Behind the first mirror of a 100 W CO2 laser, the hood's rear wall has a service opening. It is used only for alignment and must otherwise be shut, so that no stray beam gets out and nobody opens it without a tool.

Datum: the opening's centre. The opening is 120 mm wide and 100 mm high in flat 1 mm steel. The wall has M4 nuts, flush outside, at 45 mm to either side and 60 mm above and below. The hood's end is 75 mm to one side; other directions are clear for 90 mm. There is no load but handling. 120 a year.

Sheet steel stops a stray CO2 beam, where a plastic lid could burn through. The cover is a flat plate of 1 mm DC01, like the wall, laser-cut and painted.

At 140 x 136 mm it laps the opening by 10 mm at the sides and 18 mm above and below. The laps are larger there because the screws sit in them, 10 mm outside the opening and 8 mm from the cover's edge. On the near side it ends 5 mm before the hood's end.

Four 4.5 mm holes on 90 x 120 mm take M4 socket screws, so it needs a key to open. The corners are rounded to 6 mm for the hands that take it off. A fold isn't needed, since the wall backs the plate all round.

The part in CadQuery (millimetres):

```python
"""Hatch cover."""

import cadquery as cq

CLEAR = {3: 3.4, 4: 4.5, 5: 5.5, 6: 6.6, 8: 9, 12: 13.5, 16: 17.5}
HOOD_T = 1
HATCH_COVER = (140, 136)
HATCH_SCREWS = (90, 120)

cover = (
    cq.Workplane("XY")
    .box(*HATCH_COVER, HOOD_T, centered=(True, True, False))
    .edges("|Z")
    .fillet(6)
    .faces(">Z")
    .workplane(origin=(0, 0, HOOD_T))
    .rarray(*HATCH_SCREWS, 2, 2)
    .hole(CLEAR[4])
)

result = cover
```
